- Sits in the exhaust duct of a robot vacuum, between the fan and the outer vent. It spreads and quiets the air jet and holds back stray fluff.
- The duct is a tray, 52.8 × 39.8 mm inside at its floor, with corners of 2.4 mm radius. Its walls open outward by 0.6°.
- Two ribs, 1.2 mm wide and 3 mm high, run along the floor, 15 and 4 mm to one side of its middle.
- Air enters through a 20 × 18 mm hole in the floor, centred 14.5 mm along and 9.5 mm across from the middle, on the side away from the ribs. The fan's snout fills this hole and stands 1.4 mm above the floor; its bore is 17.6 × 15.6 mm.
- Nothing else may be needed to hold it.
- Air already filtered, warm, no water.
- 100,000 a year.

The air comes in through the snout's 2.7 cm² at one corner and should leave over the whole tray. A sheet of open foam across the duct does that: its 21 cm² in the tray is nearly eight times the snout's bore, so the mean speed through it falls by the same factor.

I cut it 54 × 41 mm, ±0.5 mm, which is 1.2 mm over the tray's floor size. On top of the ribs, 3 mm up, the walls have opened by less than 0.1 mm, so a sheet of exactly 53 × 40 mm would still just touch all round. But die-cut foam varies by about 0.5 mm either way, and a small sheet of that size would lie loose, with a gap of up to 0.4 mm for the air to slip through. At 54 × 41 mm even the smallest is 0.5 mm over the tray, and air can't slip past the edge. That light squeeze has to hold it on the ribs without glue; a test must show that the jet doesn't lift it, and that the squeeze doesn't bow it. The corners are 2.5 mm in radius, to follow the tray.

The ribs leave 3 mm free under the foam, and 1.6 mm above the snout, where the jet can spread sideways before it goes through. The sheet is 4 mm thick. Die cutting suits a flat piece with no other features.

The model, in CadQuery, with the sheet at its free size:

```python
"""Exhaust foam."""

import cadquery as cq

DUCT = (56, 43)


def make_exhaust_foam():
    return (
        cq.Workplane("XY")
        .rect(DUCT[0] - 2, DUCT[1] - 2)  # free size; the tray squeezes even the smallest cut
        .extrude(4)
        .edges("|Z")
        .fillet(2.5)
    )


result = make_exhaust_foam()
```
